We need the leg that holds up a chain conveyor where a lifting roller table sits between its two beams. Heights are from the floor. The conveyor beam, 50 mm wide, has its underside at 474 mm, centred over the leg. The foot pad, 60 x 60 mm, has its top at 80 mm.

Two things join the leg's inner face, which must lie 25 mm inward of the beam's centre line. One is a 10 mm bearing plate from 363 to 453 mm. The other is a 50 mm square cross tie from 254 to 304 mm. The bearing carries a quarter of table and pallet, 4 kN straight down, 160 mm along the conveyor from the leg's axis and 55 mm inward of it.

It stands indoors, in a dry warehouse. Four per station, 160 a year.

The load stands beside the leg, so bending decides the section: 4 kN x 160 mm = 0.64 kN·m. A 50 x 50 x 3 box tube has a section modulus of about 7.8 cm³, which gives some 80 MPa. S235 yields at 235 MPa. The 55 mm inward adds 0.22 kN·m the other way, or 28 MPa, and the straight-down part only 7 MPa.

A 50 mm tube matches the beam's width above and puts the inner face exactly 25 mm from the centre line. Its flat sides give the bearing plate and the cross tie a full face to be welded to; a round tube would need both shaped to fit.

The length is what lies between pad and beam, 474 - 80 = 394 mm. Both ends are sawn square and there are no holes, since everything is welded on. Powder coat follows after welding.

CAD program (FreeCAD, mm):

```python
"""Table leg, drawn lying along X with its middle at the origin. In place it stands upright, from 80 to 474 above the floor."""

import FreeCAD as App
import Part
from FreeCAD import Vector

SQUARE = (50, 50, 3)
PAD_T = 20
FEED_Z = 474
LEVEL_FOOT = 60


def rounded_bar(length, w, h, r):
    """Bar along X, centred on the origin, with its four long edges rounded."""
    bar = Part.makeBox(length, w, h, Vector(-length / 2, -w / 2, -h / 2))
    long_edges = [e for e in bar.Edges if e.BoundBox.XLength > length / 2]
    return bar.makeFillet(r, long_edges)


LEG_Z = LEVEL_FOOT + PAD_T
section = SQUARE
length = FEED_Z - LEG_Z

w, h, wall = section
outer = rounded_bar(length, w, h, 2 * wall)
bore = rounded_bar(length, w - 2 * wall, h - 2 * wall, wall)
piece = outer.cut(bore)

result = piece
Part.show(result)
```
